The arm links a lift carriage and its ball nut to a yoke inside a closed chamber. Datum: the middle of the carriage's front face; the column is 13 mm behind it.

- Carriage: 27 wide, M3 threads 20 apart across and 15 upright. Its left side is the datum edge.
- Ball nut: upright axis 32 to the left, in the plane of the carriage's face. Flange seat 13 up; body 18 across; four M3 screws on a 25 mm circle, 30° to each side of the left-right line through its axis.
- Yoke: seat 30 forward, centred 21 down, 30 x 16. M4 screws at ±7; 2.5 mm dowels at (-11, -4) and (11, 4), 6 deep in the arm.
- A shield 22 forward has a slot 33 wide; nothing may go lower than 30 down.
- A second arm comes to rest on top, 13 up.
- Lower stop: a 4 mm pin 51 to the left, 3 to 13 behind the datum, touching 3 down. The stalled motor pushes with 500 N.
- Sensor flag: M3 screws 50.5 left, 1 and 9 up, seat 13 forward.
- 300 a year.

Three things must stay in line: carriage, nut and yoke. One piece milled from 6061 and anodised does this without joints between them.

The body is 13 mm thick over the carriage, and a wall behind it bears on the carriage's left edge, so the arm goes on square. A nose 30 mm wide passes the shield's slot with 1.5 mm on each side. Its top lies low enough to leave the lower carriage screws' heads 2.75 mm free.

A wing to the left takes the nut in an 18.2 mm bore. It is 16 mm high and reaches 12 mm behind the carriage's face, so it overlaps the stop pin by 9 mm.

At the stop, nut and pin are 19 mm apart: 500 N x 19 mm = 9.5 N m. The weakest section is through the bore, where 25 - 18.2 = 6.8 mm of metal is left: 9,500 / (6.8 x 16² / 6) = 33 MPa, far below the alloy's yield of about 276.

CAD program (build123d, mm):

```python
"""Sleeve arm. The origin is 29 mm below the brief's datum, level with the arm's underside; x points right, y up and z forward."""

import math
from build123d import *

def grid(dx, dy, x=0, y=0):
    return [(x + i * dx / 2, y + j * dy / 2) for i in (-1, 1) for j in (-1, 1)]


def row(count, pitch, middle=0):
    return [middle + (k - (count - 1) / 2) * pitch for k in range(count)]


SIDES = (-1, 1)
CLEAR = {3: 3.4, 4: 4.5, 5: 5.5}
DOWEL_D, DOWEL_L = 2.5, 16  # m6 in reamed H7 holes
SEAT_Y = 123
FRAME_BACK = 57
YOKE_H = 16
YOKE_T = 10
YOKE_HOLES = row(2, 14)
YOKE_DOWELS = [(s * 11, s * 4) for s in SIDES]
CARRIAGE_W = 27
CARRIAGE_H = 13
LIFT_HOLES = grid(15, 20)
SCREW_X = 32
NUT_D = 18
NUT_HOLES = grid(25 * math.cos(math.radians(30)), 25 * math.sin(math.radians(30)))
COLUMN_Y = 223
ARM_W, ARM_H, ARM_T, ARM_SEAT, WING_L, WING_H, WING_BACK = 30, 42, 13, 29, 55, 16, 12
SCREW_Y = COLUMN_Y - CARRIAGE_H
ARM_REACH = SCREW_Y - SEAT_Y - FRAME_BACK
FLAG_X = 50.5
FLAG_HOLES = [(0, s * 4) for s in SIDES]


def at(points, z=0, on=Location()):
    return [on * Pos(x, y, z) for x, y in points]


def under(points, z=0, on=Location()):
    return [place * FLIP for place in at(points, z, on)]


FLIP = Rot(180, 0, 0)
HIGH = (Align.CENTER, Align.CENTER, Align.MAX)
CUT = Mode.SUBTRACT


def block(x, y, z, mode=Mode.ADD):
    """A box; each size is a pair of limits, or a width about the middle."""
    spans = [s if isinstance(s, tuple) else (-s / 2, s / 2) for s in (x, y, z)]
    with Locations(tuple(sum(s) / 2 for s in spans)):
        Box(*(abs(b - a) for a, b in spans), mode=mode)


def bore(places, d, depth, mode=CUT):
    with Locations(*places):
        Cylinder(d / 2, depth, align=HIGH, mode=mode)


side = -1

half = ARM_W / 2 + 1
with BuildPart() as arm:
    block(2 * half, (0, ARM_H), (-WING_BACK, ARM_T))
    block((0, side * WING_L), (ARM_H - WING_H, ARM_H), (-WING_BACK, ARM_T))
    fillet(arm.edges().filter_by(Axis.Z).sort_by_distance((side * half, ARM_H - WING_H, 0))[0], 6.5)
    block((-CARRIAGE_W / 2, half + 1.5), (0, ARM_H), (0, -WING_BACK), CUT)  # the left wall bears on the carriage's datum edge
    block(ARM_W, (0, YOKE_H), (0, ARM_REACH))
    bore(under(LIFT_HOLES, 0, Location((0, ARM_SEAT, 0), 90)), CLEAR[3], ARM_T)
    bore(at([(x, YOKE_H / 2) for x in YOKE_HOLES], ARM_REACH), 4, 14)
    bore(at(YOKE_DOWELS, ARM_REACH, Pos(0, YOKE_H / 2)), DOWEL_D, DOWEL_L - YOKE_T + 2)
    bore(at(FLAG_HOLES, ARM_T, Pos(side * FLAG_X, ARM_H - WING_H / 2)), 3, 8)
    seat = Location((side * SCREW_X, ARM_H, 0), (-90, 0, 0))
    bore([seat], NUT_D + 0.2, WING_H)
    bore(at(NUT_HOLES, 0, seat), 3, 9)

result = arm.part
```
